Two cables run side by side along a channel in a turning yoke. Further back they twist by ±150°, and that twist must end here and not reach the plugs.
- Channel: 18 wide, 12 deep from floor to the underside of a screwed cover strip.
- Cables: Ø7.5 with its centre 3.2 to one side of the middle, Ø4.5 with its centre 4.7 to the other, both 5.5 above the floor. The jackets must not be cut or dented.
- The cables are already threaded through, with plugs on their ends, when this part goes in.
- Two stand in each half of the channel, 10 mm apart from centre to centre.
- Some oil and dust. 160 a year, without a mould.

A soft block that the cover strip squeezes needs no clamp of its own. I cut it by laser from 5 mm NBR sheet, which stands oil and needs no mould.

It is 18 wide to fill the channel and 12.4 high, so the strip presses it down by 0.4. The holes are Ø7 and Ø4, each 0.5 smaller than its cable, and grip the jacket over most of its girth. Between them 2.4 mm of rubber remains, and about 2 mm below the larger one.

The plugs are already on, so the cables can't be pushed through a closed hole. A 1.5 mm slit runs from each hole up to the top edge: the cable is pressed in from above, and the strip then covers the slit. This is done above the open channel, with the cables lifted out and the block held under them: the slit must spread to let a Ø7.5 cable by, and the channel's walls would hold it shut. Block and cables then go down together. The block is bonded in the channel, so the twist can't walk it along.

The model, in CadQuery:

```python
"""Cable grip."""

import cadquery as cq

THICK = 7.5
SLIM = 4.5
CABLE_NIP = 0.5
BEAM_T = 19
STRIP_T = 1.5
CHANNEL_W = 18
CHANNEL_FLOOR = 5.5
LANES = {THICK: 3.2, SLIM: -4.7}
LANE_Z = 5.5
GRIP_T = 5
GRIP_PROUD = 0.4
GRIP_SLIT = 1.5
GRIP_H = BEAM_T - STRIP_T - CHANNEL_FLOOR + GRIP_PROUD


def make_cable_grip():  # the strip squeezes it round a leg's two cables, so that their twist ends here
    grip = cq.Workplane("XY").box(CHANNEL_W, GRIP_H, GRIP_T, centered=(True, False, False))
    for d, lane in LANES.items():
        grip = (
            grip
            .moveTo(lane, LANE_Z).circle((d - CABLE_NIP) / 2).cutBlind(GRIP_T)
            .moveTo(lane, LANE_Z + GRIP_H / 2).rect(GRIP_SLIT, GRIP_H).cutBlind(GRIP_T)
        )
    return grip


result = make_cable_grip()
```
